This part carries the left end of a bench sheet metal brake: the fixed bed and the pivot of the folding leaf.

- Datum: the pivot axis, 57 mm above the bench top.
- Bench: 3/8 in bolts, near its front edge.
- Bed: an angle 5.5 mm thick that butts on the stand's inner face and is welded there. It runs 69.5 mm back from the axis and 44.5 mm down. At the axis its end is hollowed, to clear the pin's end and the reamer.
- Pivot pin: 11.95 mm, turning in the stand; it needs oil.
- Hinge block on the leaf: it reaches over the upright and holds the pin in one cheek, on the outer side, with room for 6 mm of thickness plus float. Its shoulder passes over the top 17 mm from the axis, from level in front to 22° past vertical.
- There the shoulder must come to rest, on a level face 13 mm above the axis and 13 to 19 mm behind it.
- Worst load: 3.6 kN up at the pivot and 3.6 kN down on the stop.
- Needed: 3,000 a year.

An upright with a foot is an angle, so I saw 85 mm from 75 x 50 x 6 S235 and turn the foot outward, away from the bed and its clamps. Two 10.5 mm holes, 56 mm apart, take the bench bolts.

The top is milled to 70 mm above the bench. That is the stop, 13 mm above the axis, and it stays unpainted.

The pivot hole is 12 mm, 12 mm from the front edge. The 7 mm of metal above it carries 3.6 kN at about 43 MPa in shear (two faces of 7 x 6 mm). The pin bears on the 6 mm thickness at 50 MPa, so no bush is fitted. A 2 mm hole from the top brings oil.

A square front corner would reach 17.7 mm from the axis and catch the block's shoulder at 17. Rounded to 4 mm, it reaches 16.0 mm. The hole is reamed after welding, which could pull it out of line.

CAD program (FreeCAD, mm):

```python
"""Left stand.

z = 0 is the bench top, x = 0 the upright's inner face, y = 0 the middle of its length.
The foot points to +x and the front to +y; the pivot axis is at y = 30.5, z = 57.
"""

import FreeCAD as App
import Part
from FreeCAD import Vector

AXIS_Z = 57                 # the pivot axis lies on the bed's top front edge
STAND_H, FOOT_W, STAND_T = 70, 50, 6        # without the rolled root radius
STAND_L = 85
STAND_NOSE = 12             # front edge to pivot axis
TOE_R = 4                   # also rounds the corner that the block swings over
BOLT_D = 10.5               # clearance for 3/8 in bench bolts
BOLT_X, BOLT_PITCH = 34, 56
OIL_D = 2                   # oil hole over the pivot, open when the leaf is down
PIVOT_D = 12
LEFT = -1


def pivot_y(side):
    """Place of the pivot hole along a stand, from its middle."""
    return -side * (STAND_L / 2 - STAND_NOSE)


side = LEFT

profile = Part.makePolygon([
    Vector(x, -STAND_L / 2, z) for x, z in [
        (0, 0), (FOOT_W, 0), (FOOT_W, STAND_T),
        (STAND_T, STAND_T), (STAND_T, STAND_H), (0, STAND_H), (0, 0),
    ]
])
stand = Part.Face(profile).extrude(Vector(0, STAND_L, 0))

# toe: its upper edge and both upright edges
toe_edges = [
    e for e in stand.Edges
    if e.CenterOfMass.x > FOOT_W - 0.01 and e.CenterOfMass.z > 0.01
]
# top front corner of the upright
corner_edges = [
    e for e in stand.Edges
    if e.CenterOfMass.z > STAND_H - 0.01
    and -side * e.CenterOfMass.y > STAND_L / 2 - 0.01
]
stand = stand.makeFillet(TOE_R, toe_edges + corner_edges)

holes = [
    Part.makeCylinder(BOLT_D / 2, STAND_T, Vector(BOLT_X, y, 0))
    for y in (-BOLT_PITCH / 2, BOLT_PITCH / 2)
]
holes.append(Part.makeCylinder(
    PIVOT_D / 2, STAND_T, Vector(0, pivot_y(side), AXIS_Z), Vector(1, 0, 0)))
holes.append(Part.makeCylinder(
    OIL_D / 2, STAND_H - AXIS_Z, Vector(STAND_T / 2, pivot_y(side), AXIS_Z)))
for hole in holes:
    stand = stand.cut(hole)

result = stand
Part.show(result)
```
